This is the outermost moving section of a robot's four-section mast, ten a year, used indoors. Inside it slides the second section, 55 x 25 mm, which starts 50 mm above this one's lower end, rises 270 mm, is stopped at 280, and must keep 150 mm of overlap; it needs 6 mm free at each side, and carries parts 40.5 mm wide that stick out at the rear along the whole travel. Outside, fixed guides leave an opening of 70.8 x 30.8 mm. A carriage block is screwed in from the rear by two M3, 24.5 mm either side of the centre and 10 mm up; pulley plates take two M3 in each side, 4.5 and 11 mm below the top and 10.5 mm behind the front; a thermometer's foot sits on the rear, 24 mm left and 233 mm up. A tilted mast bends it with about 2 Nm.

The second section with its side gaps needs 67 mm inside, and the guides allow 70.8 outside. A stock 70 x 30 x 1.5 mm tube fits both, so ten a year need no die. It is sawn to 490 mm, which leaves 490 − 50 − 280 = 160 mm of overlap even at the stop. The tube comes plain, so the four V-grooves along front and rear are milled, 0.5 mm deep; no other part uses them, and they leave 1 mm of wall. Nothing asked of the rail needs them either, so they should be left out: that saves four cuts of 490 mm on each rail and keeps the wall at 1.5 mm.

The rear is slotted 42 mm wide from end to end, to pass the 40.5 mm parts. The two lips that remain reach 14 mm in from the sides; they hold the inner section and carry the thermometer. The slot costs most of the tube's stiffness in twist. In bending front to rear it costs about half the strength, but 2 Nm on the remaining 1,650 mm³ is only some 1.2 MPa.

Front to rear the inner section has 1 mm free on each face. Four M3 threads, 28 mm below the top, take nylon screws that are set as glides. Screw holes for block and plates are 3.4 mm. The rail is powder-coated, and the 0.4 mm of play in the guides allows for the coat.

The part in build123d (millimetres):

```python
"""First rail."""

from build123d import *

SIDES = (1, -1)
CLEAR = {2: 2.4, 2.5: 2.9, 3: 3.4, 4: 4.5, 5: 5.5}
STAGES = (1, 2, 3, 4)
RAIL_W, RAIL_D = {1: 70, 2: 55, 3: 40, 4: 25}, {1: 30, 2: 25, 3: 20, 4: 15}
RAIL_WALL = 1.5
RAIL_LIP = 14
RAIL_CORNER = 2
RAIL_Z = {k: 220 + 50 * k for k in STAGES}
RAIL_TOP = {1: 760, 2: 830, 3: 890, 4: 950}
FLUTE_IN, FLUTE_DEPTH = 5.5, 0.5  # V-grooves in front and rear, so far from a rail's sides
RAIL_SCREWS = {**{k: [(s * (RAIL_W[k] / 2 - 10.5), 10) for s in SIDES] for k in STAGES[:3]}, 4: [(0, 7), (0, 44)]}  # x, height
STRIP_Y = 10.5
STRIP_SCREW_Z = (-4.5, -11)
GLIDE_IN = 11
GLIDE_DOWN = 28
METER_AT = {1: (1, 503), 2: (-1, 630), 3: (1, 776), 4: (0, 919)}
CLIP_FOOT, CLIP_SCREW_Y, CLIP_PILOT = (6, 20, 8), 6, 3.2  # a thermometer's foot, and the two holes in the rail that take the tips of its screws and so place it
CAMERA_SCREW_DOWN = 9
UP = (0, 0, 1)
AHEAD, BEHIND = (0, -1, 0), (0, 1, 0)
HIGH = (Align.CENTER, Align.CENTER, Align.MAX)
CUT = Mode.SUBTRACT


def at(x, y, z, way=UP, along=None):
    """A place whose z points along way."""
    return Plane((x, y, z), x_dir=along, z_dir=way).location


def on(points, z, way=UP):
    return [at(x, y, z, way) for x, y in points]


def each(frames, *places):
    return [frame * place for frame in frames for place in places]


def block(x, y, z, mode=Mode.ADD):
    """A box between two values on each axis."""
    with Locations((sum(x) / 2, sum(y) / 2, sum(z) / 2)):
        Box(abs(x[1] - x[0]), abs(y[1] - y[0]), abs(z[1] - z[0]), mode=mode)


def about(middle, size):
    return middle - size / 2, middle + size / 2


def holes(places, d, depth):
    """Holes that go in against each place's z."""
    with Locations(*places):
        Cylinder(d / 2, depth, align=HIGH, mode=CUT)


def slot_half(k):
    """Half the width of the slot in a rail's rear, through which the next stages' screws and thermometer feet pass."""
    return RAIL_W[k] / 2 - RAIL_LIP


def flutes(k):
    return [s * (RAIL_W[k] / 2 - FLUTE_IN) for s in SIDES]


def strip_screws(k):
    """(y, z) of the screws through a rail's sides."""
    length = RAIL_TOP[k] - RAIL_Z[k]
    return [(0, length - CAMERA_SCREW_DOWN)] if k == STAGES[-1] else [(STRIP_Y - RAIL_D[k] / 2, length + z) for z in STRIP_SCREW_Z]


def glide_holes(k):
    """Tapped holes in the front and the lips of a rail that guides another."""
    z = RAIL_TOP[k] - RAIL_Z[k] - GLIDE_DOWN
    return [at(s * (RAIL_W[k] / 2 - GLIDE_IN), way[1] * RAIL_D[k] / 2, z, way) for way in (AHEAD, BEHIND) for s in SIDES if k < STAGES[-1]]


CLIP_POINTS = [(0, s * CLIP_SCREW_Y) for s in SIDES]


def clip_seat(k):
    """On a rail's lip; z points away from it, and y up."""
    side, z = METER_AT[k]
    return at(side * (slot_half(k) + CLIP_FOOT[0] / 2), RAIL_D[k] / 2, z - RAIL_Z[k], BEHIND, (-1, 0, 0))


def clip_holes(k):
    return each([clip_seat(k)], *on(CLIP_POINTS, 0))


k = 1

length = RAIL_TOP[k] - RAIL_Z[k]
with BuildPart() as rail:
    with BuildSketch():
        RectangleRounded(RAIL_W[k], RAIL_D[k], RAIL_CORNER)
        RectangleRounded(RAIL_W[k] - 2 * RAIL_WALL, RAIL_D[k] - 2 * RAIL_WALL, RAIL_CORNER - RAIL_WALL, mode=CUT)
        with Locations(*[(x, s * RAIL_D[k] / 2) for x in flutes(k) for s in SIDES]):
            RegularPolygon(FLUTE_DEPTH, 4, mode=CUT)
    extrude(amount=length)
    holes([at(x, RAIL_D[k] / 2, z, BEHIND) for x, z in RAIL_SCREWS[k]], CLEAR[3], RAIL_WALL)
    holes([at(s * RAIL_W[k] / 2, y, z, (s, 0, 0)) for s in SIDES for y, z in strip_screws(k)], CLEAR[3], RAIL_WALL)
    holes(clip_holes(k), CLIP_PILOT, RAIL_WALL)
    if k < STAGES[-1]:
        block(about(0, 2 * slot_half(k)), (0, RAIL_D[k]), (0, length), CUT)
        holes(glide_holes(k), 3, RAIL_WALL)

result = rail.part
```
